Design the plate that joins a swivel castor to the base rail of a 240 kg machine. Four are fitted per machine, 240 a year, but on an uneven floor two opposite castors may carry nearly everything: 1,200 N each.

Datum is the castor's stem axis.

- The rail is of stainless steel, 25 mm wide. Its underside rests on the plate, with its near edge 12 mm from the axis.
- The stem is M12. It screws into a threaded bush 17.9 mm in outside diameter, which stands in the plate.
- The castor's 44 mm race bears against the underside, and its wheel trails 20 mm in any direction.
- After installation the site screws a floor bracket to the plate with two M8 screws, 31 mm either side of the axis, in line with the rail.
- At the two front castors a cross rail of the frame also lies on the plate, from 32 mm in front of the axis. It covers 3 mm of the front screw's hole.

The floor is sometimes wet.

Worst case is the wheel trailing away from the rail: 1,200 N acts 32 mm from the rail's edge. The weakest section runs near the stem's axis, where bush and bracket holes leave about 49 mm of width. With 8 mm thickness the stress there is roughly 50 MPa, far below the yield of 304.

The thickness comes from the bracket screws: 8 mm gives M8 one full diameter of thread, so no nuts are needed above the plate. Their holes clear the castor's race by 5 mm. At the front castors the cross rail overlaps one hole, so no screw may stand out above the plate: it may be no longer than the bracket's thickness plus 8 mm, or it jams on the rail before it clamps.

The outline is 60 x 80 mm with 4 mm corners. It laps 18 mm under the rail and leaves 7 mm of the rail's width bare for the outer weld.

I choose 304 because it is welded to the frame and stands near a wet floor. The blank is laser-cut; the 18 mm bush hole is then drilled to size, and the M8 holes are drilled 6.8 mm and tapped, all before welding. The program draws them at the thread's 8 mm.

CAD program (CadQuery, mm):

```python
"""Castor plate."""

import cadquery as cq

CORNER_R = 4
CASTOR_PLATE = (60, 80, 8)
ANCHOR_D, ANCHOR_PITCH = 8, 62  # each castor plate is tapped twice for the site's floor bracket
FOOT_BUSH_D = 18

result = (
    cq.Workplane("XY")
    .box(*CASTOR_PLATE, centered=(True, True, False))
    .edges("|Z")
    .fillet(CORNER_R)
    .faces(">Z")
    .workplane(origin=(0, 0, 0))
    .hole(FOOT_BUSH_D)
    .faces(">Z")
    .workplane(origin=(0, 0, 0))
    .rarray(1, ANCHOR_PITCH, 1, 2)
    .hole(ANCHOR_D)
)
```
